When a robot's first axis overruns, a dog on the arm strikes a steel post, and this piece holds the post upright on the flat top of the iron base, 204 mm from the axis. The post is 22 mm thick above this piece and ends 64 mm above the base; its 20 mm shank runs on into a 20.5 mm socket, 21 mm deep, in the base. The post bends at about 400 N m and is meant to give way at 13 kN, struck along the dog's path 47 mm above the base. A cover ends 188 mm from the axis, the dog passes 34 mm above the base, and a bent post must be quick to replace; 1,500 a year are needed.

The height follows from the post. To bend at 13 kN with 400 N m it needs a free length of 31 mm, and 47 − 31 leaves a block 16 mm high, well under the dog.

Across the blow the block is 30 mm wide, so its inner side stands at 189 mm and clears the cover by 1 mm. Along the blow it is 70 mm long, because there it has to resist tipping. Two M8 screws sit 25 mm either side of the post. The far one is 60 mm from the edge that the block tips on, so it sees 13 kN × 47 / 60 = 10 kN, against a proof load of about 35 kN in class 12.9. If the block slides, the shank meets its socket after 0.25 mm.

I mill it from C45 flat bar and zinc plate it. The post is pressed into a plain 20 mm bore with a small lead-in, so after a crash block and post come off together by two screws. A post bent by more than about 14° leans over the hexagon socket of one screw. It must first be pulled back with a pipe slipped over it, which takes about 400 N at 1 m.

The part in FreeCAD (millimetres):

```python
"""Stop block. The origin lies on the top of the base, in the middle of the post; x points away from the robot's axis, y along the blow and z up."""

import FreeCAD as App
import Part
from FreeCAD import Vector

LEAD_IN = 0.5
CLEARANCE = {3: 3.4, 4: 4.5, 5: 5.5, 6: 6.6, 8: 9, 10: 11, 12: 13.5}

STOP_BLOCK = (30, 70, 16)
POST_SHANK = 20
STOP_SCREW_Y = 25
BLOCK_CORNER = 4

length, width, height = STOP_BLOCK
block = Part.makeBox(length, width, height, Vector(-length / 2, -width / 2, 0))
corners = [e for e in block.Edges if abs(e.BoundBox.ZLength - height) < 0.001]
block = block.makeFillet(BLOCK_CORNER, corners)

r = POST_SHANK / 2
bore = Part.makeCylinder(r, height)
lead_in = Part.makeCone(r, r + LEAD_IN, LEAD_IN, Vector(0, 0, height - LEAD_IN))
screw_holes = [Part.makeCylinder(CLEARANCE[8] / 2, height, Vector(0, y, 0))
               for y in (-STOP_SCREW_Y, STOP_SCREW_Y)]

for cutter in [bore, lead_in] + screw_holes:
    block = block.cut(cutter)

result = block
Part.show(result)
```
